For transport, the splash tray and panels of a slotting machine are tied down to a wooden skid at six points, and each point needs a lug. Upright M10 bolts come up from the skid. Four lugs are welded to the outer faces of 40 mm square tube legs with 4 mm walls, and two under the lower edge of the tray's 3 mm side wall, 188 mm above the floor. No lug may rise above that edge. The tied parts weigh about 320 kg. Allow for a jolt of 1 g upward, which is about 0.5 kN for each lug. The bolt holes in the skid are drilled by hand. Yearly need: 600.

At 0.5 kN the strength is easily had, so the lug is made as cheaply as possible: a block of S235 stock bar, 40 × 30 mm, sawn 52 mm long, then drilled and tapped in a jig. A bent bracket would need cutting, folding and a gusset for the same job. A thickness of 26 mm would be strong enough, but flat bar is not stocked in it, and the block would have to be milled as well.

The skid's bolts screw from underneath into an M10 thread, 20 mm deep, which leaves 10 mm of steel at the thin sides. A plain 12 mm hole through the block would need a nut on top. Under the tray's edge the wall lies across the hole and no nut fits, so those two lugs would only locate the tray, and the parts would be tied down at four points, not six. With the thread, one lug serves all six.

The 2 mm of play for a skid drilled by hand lies in the skid. Its designer is asked for 12 mm holes at all six points, at the legs 15 mm out from the leg's outer face, and for bolts that reach 10 to 20 mm into the thread.

The height of 52 mm gives two long welds on a leg. With a 3 mm throat they have 2 × 52 × 3 = 312 mm², so even 0.8 kN, the whole jolt shared by the four lugs on the legs, gives a direct stress below 3 N/mm². Under the tray's edge, the weld along the wall's outer side alone has 40 × 3 = 120 mm², and 0.5 kN gives a direct stress of little over 4 N/mm².

The part in OpenSCAD (millimetres):

```openscad
// Lashing lug.

$fn = 96;

LUG = [30, 40, 52];  // from stock bar 40 x 30
LUG_CORE = 8.5;  // tapped M10, 20 deep from below
LUG_CORE_DEPTH = 28;  // with room for the tap's lead
eps = 0.01;

difference() {
    translate([-LUG[0] / 2, -LUG[1] / 2, 0])
        cube(LUG);

    // takes the bolt of the shipping skid, which screws in from underneath
    translate([0, 0, -eps])
        cylinder(d = LUG_CORE, h = LUG_CORE_DEPTH + eps);
}
```
